This part closes the filter basket of a pool robot and joins it to the dome by which both are lifted. Datum: basket's rim plane, z 0; x right, y rear, mm.
- Basket rim: x ±116.5, y −108.5 to 8.5, corners R16.5.
- Hinge: Ø3 pins at y 16, z 0, fixed in basket lugs at x ±66 to ±74; opens 169°.
- Dome base: four bosses Ø7.2 end at z 35, at (±78,−62), (±78,−26), for 3.5 screws from below. Its underside is the plane z = 66.5 + 0.215y.
- Latch: 18 wide, on a Ø3 pin at y −106, z 7.5; an Ø8 spring at z 21 pushes it forward with 12 N from y −85.5.
- Add 0.7 litres or more to the basket's room, and let water out upward through 0.18 mm mesh.
- Lift: 32 N.
- Chlorinated water; 30,000 a year.

The extra volume decides the form. The lid rises in a hollow crown, 204 x 94, whose roof follows the dome base 4 below it. That adds about 0.8 litres. It is injection moulded in polypropylene, 3 thick, which bears chlorine and lets the mesh be welded on.

Three windows of 40 x 50 in the roof carry the mesh in a shallow recess. The dome's bosses stand in four wells of 8 bore sunk into the crown, so the screws are driven from inside the basket. The wells hang from the roof, which takes the lift.

A flat flange lies on the basket's rim. Behind it, two lugs sit just outside the basket's own, bored 3.25 to turn on the pins. In front, two ears hold the latch's pin by a press fit. A socket backs the spring, and ribs from the crown to the ears take its 12 N back to the pivot.

The part in build123d (millimetres):

```python
"""Filter lid. Here the basket's rim plane, the brief's z 0, lies at z = 150 (BASKET_TOP); x and y are as in the brief."""

from math import copysign, cos, hypot, radians, sin, tan
from build123d import *

THIN = 3  # wall
RIB = 2
DRAFT = 0.6  # degrees, on ribs, bosses and bores
CLEAR = 3.9
BRIM_Z, BRIM_RISE = 219.5, 0.215  # the dome's lower edge at y = 0, and how it rises to the rear
FILTER_SCREWS = [(78, -62), (78, -26)]
BASKET_TOP = 150
BASKET_HALF = 114
BASKET_Y = (-106, 6)
BASKET_R = 14
LIP = 2.5
MESH_T, MESH_LAP, MESH_BAR = 0.5, 4, 6
TOP_MESH = (132, 50)
CROWN_HALF, CROWN_Y, CROWN_R, CROWN_GAP = 102, (-86, 8), 48, 4  # the crown follows the dome base; with it the basket holds 3.2 litres
CROWN_Z, CROWN_WELL = 185, 8  # floor and bore of the wells in which the dome base's bosses stand
HINGE_X, HINGE_Y, KNUCKLE, LUG_W, LUG_R, PIN_D = 66, 16, 8, 4, 4.5, 3
LATCH_Y = -106
LATCH_Z = 157.5
LATCH_HALF = 9
SPRING_Z = 171
SPRING_D = 8
SPRING_L = 19


def level(z):
    return Plane.XY.offset(z)


def side(x):
    """The upright plane at x; its sketches are drawn in y and z."""
    return Plane.YZ.offset(x)


def lean(height, angle=DRAFT):
    return height * tan(radians(angle))


def polar(r, angle, about=(0, 0)):
    return about[0] + r * cos(radians(angle)), about[1] + r * sin(radians(angle))


def paired(*spots):
    """Each spot and its twin on the other side."""
    return [(way * x, *rest) for x, *rest in spots for way in (1, -1)]


def outline(start, *steps):
    """A closed sketch: a point is a line to it, a pair of points an arc through the first to the second."""
    edges, at = [], start
    for step in (*steps, start):
        arc = isinstance(step[0], tuple)
        to = step[1] if arc else step
        if hypot(to[0] - at[0], to[1] - at[1]) > 1e-6:
            edges.append(Edge.make_three_point_arc(at, *step) if arc else Edge.make_line(at, to))
        at = to
    return Face(Wire(edges))


def oblong(xs, ys, r=0, grow=0):
    """A rectangle with round corners; a single x is its half width."""
    xs = xs if isinstance(xs, tuple) else (-xs, xs)
    with BuildSketch() as sketch:
        with Locations((sum(xs) / 2, sum(ys) / 2)):
            w, h = abs(xs[1] - xs[0]) + 2 * grow, abs(ys[1] - ys[0]) + 2 * grow
            RectangleRounded(w, h, r + grow) if r else Rectangle(w, h)
    return sketch.face()


def centred(w, h, at=(0, 0), r=0):
    return oblong((at[0] - w / 2, at[0] + w / 2), (at[1] - h / 2, at[1] + h / 2), r)


def prism(sketch, plane, height, draft=DRAFT):
    """The sketch drawn out from the plane, its sides leaning in by the draft."""
    way = plane.z_dir * copysign(1, height)
    solid = Solid.extrude(plane * sketch, way * abs(height))
    sides = [face for face in solid.faces() if abs(face.normal_at().dot(way)) < 0.5]
    return solid.draft(sides, Plane(plane.origin, z_dir=way), draft) if draft else solid


def across(sketch, x0, x1):
    return prism(sketch, side(x0), x1 - x0, 0)


def peg(plane, at, d, height, draft=DRAFT):
    foot = Plane(plane.from_local_coords((*at[:2], 0)), plane.x_dir, plane.z_dir * copysign(1, height))
    if not draft:
        return Solid.make_cylinder(d / 2, abs(height), foot)
    return Solid.make_cone(d / 2, d / 2 - lean(abs(height), draft), abs(height), foot)


def pad(sketch, plane, height, draft=DRAFT):
    add(prism(sketch, plane, height, draft))


def pocket(sketch, plane, height, draft=DRAFT):
    add(prism(sketch, plane, height, draft), mode=Mode.SUBTRACT)


def bores(plane, spots, d, height, draft=0):
    add([peg(plane, at, d, height, draft) for at in spots], mode=Mode.SUBTRACT)


def brim(y):
    return BRIM_Z + BRIM_RISE * y


def basket_line(grow=0):
    return oblong(BASKET_HALF, BASKET_Y, BASKET_R, grow)


def top_mesh_plane():
    """The underside of the crown's roof, which rises to the rear as the brim does."""
    y = sum(CROWN_Y) / 2
    return Plane((0, y, brim(y) - THIN - CROWN_GAP), (1, 0, 0), (0, -BRIM_RISE, 1)).offset(-THIN)


def mesh_windows(plane, size, columns, rows, past=1):
    """The windows between the bars that carry a mesh panel, cut so far past both faces of a wall on that plane."""
    w, h = (size[0] + MESH_BAR) / columns, (size[1] + MESH_BAR) / rows
    spots = [((i - (columns - 1) / 2) * w, (j - (rows - 1) / 2) * h) for i in range(columns) for j in range(rows)]
    add([prism(centred(w - MESH_BAR, h - MESH_BAR, at, 3), plane.offset(THIN + past), -THIN - 2 * past, 3) for at in spots], mode=Mode.SUBTRACT)


def spring_seat():
    return LATCH_Y + 1.5 + SPRING_L


def spring_plane():
    return Plane((0, spring_seat(), SPRING_Z), (1, 0, 0), (0, -1, 0))


def crown(z, inset, roof):
    """The crown from z up: its sides so far inside their outer face, its top so far above the roof's underside."""
    with BuildSketch() as plan:
        add(oblong(CROWN_HALF, CROWN_Y, 0, -inset))
        fillet(plan.vertices().group_by(Axis.Y)[-1], BASKET_R - inset)
        fillet(plan.vertices().group_by(Axis.Y)[0], CROWN_R - inset)
    return prism(plan.face(), level(z), 70, 1).split(top_mesh_plane().offset(roof), Keep.BOTTOM)


flange, hinge, pivot = BASKET_TOP + THIN, (HINGE_Y, BASKET_TOP), (LATCH_Y, LATCH_Z)
outside, screws = crown(flange, 0, THIN), paired(*FILTER_SCREWS)
arm = outline((CROWN_Y[1] - 1, BASKET_TOP), (HINGE_Y, BASKET_TOP), (HINGE_Y, BASKET_TOP + LUG_R), (CROWN_Y[1] - 1, flange + 7))
gusset = outline((LATCH_Y + 2, flange), (CROWN_Y[0] + 2, flange), (CROWN_Y[0] + 2, CROWN_Z - THIN), (LATCH_Y + 2, LATCH_Z + 2))
with BuildPart() as lid:
    pad(basket_line(LIP), level(BASKET_TOP), THIN, 0)
    add(outside)
    add(crown(BASKET_TOP, THIN, 0), mode=Mode.SUBTRACT)
    mesh_windows(Plane(top_mesh_plane().origin), TOP_MESH, 3, 1, 7)
    pocket(centred(TOP_MESH[0] + 2 * MESH_LAP, TOP_MESH[1] + 2 * MESH_LAP, r=2), top_mesh_plane().offset(MESH_T), -1, -15)
    add([peg(level(CROWN_Z - THIN), at, CROWN_WELL + 2 * RIB, 30, -DRAFT) & outside for at in screws])
    bores(level(CROWN_Z), screws, CROWN_WELL, 30, -1)
    bores(level(CROWN_Z), screws, CLEAR, -THIN)
    for way in (1, -1):
        x = way * (HINGE_X + KNUCKLE + 0.3)
        add([across(arm, x, x + way * LUG_W), peg(side(x), hinge, 2 * LUG_R, way * LUG_W, 0)])
        bores(side(x), [hinge], PIN_D + 0.25, way * LUG_W)
        x = way * (LATCH_HALF + 0.3)
        add(across(outline((BASKET_Y[0] - LIP, flange), (LATCH_Y + 9, flange), polar(4, 30, pivot), (polar(4, 110, pivot), polar(4, 180, pivot)), (LATCH_Y - 4, flange)), x, x + way * LUG_W))
        add(across(gusset, x, x + way * LUG_W) & prism(centred(RIB + 0.4, 60, (x + way * LUG_W / 2, LATCH_Y)), level(flange), CROWN_Z - flange))  # takes the spring's thrust back to the pivot
        bores(side(x), [pivot], PIN_D - 0.06, way * LUG_W)
    pad(oblong(SPRING_D / 2 + 2.5, (spring_seat() - 2.5, spring_seat() + 1)), level(flange), SPRING_Z + SPRING_D - flange)  # the spring's socket
    bores(spring_plane(), [(0, 0)], SPRING_D + 0.4, 4, -3)

result = lid.part
```
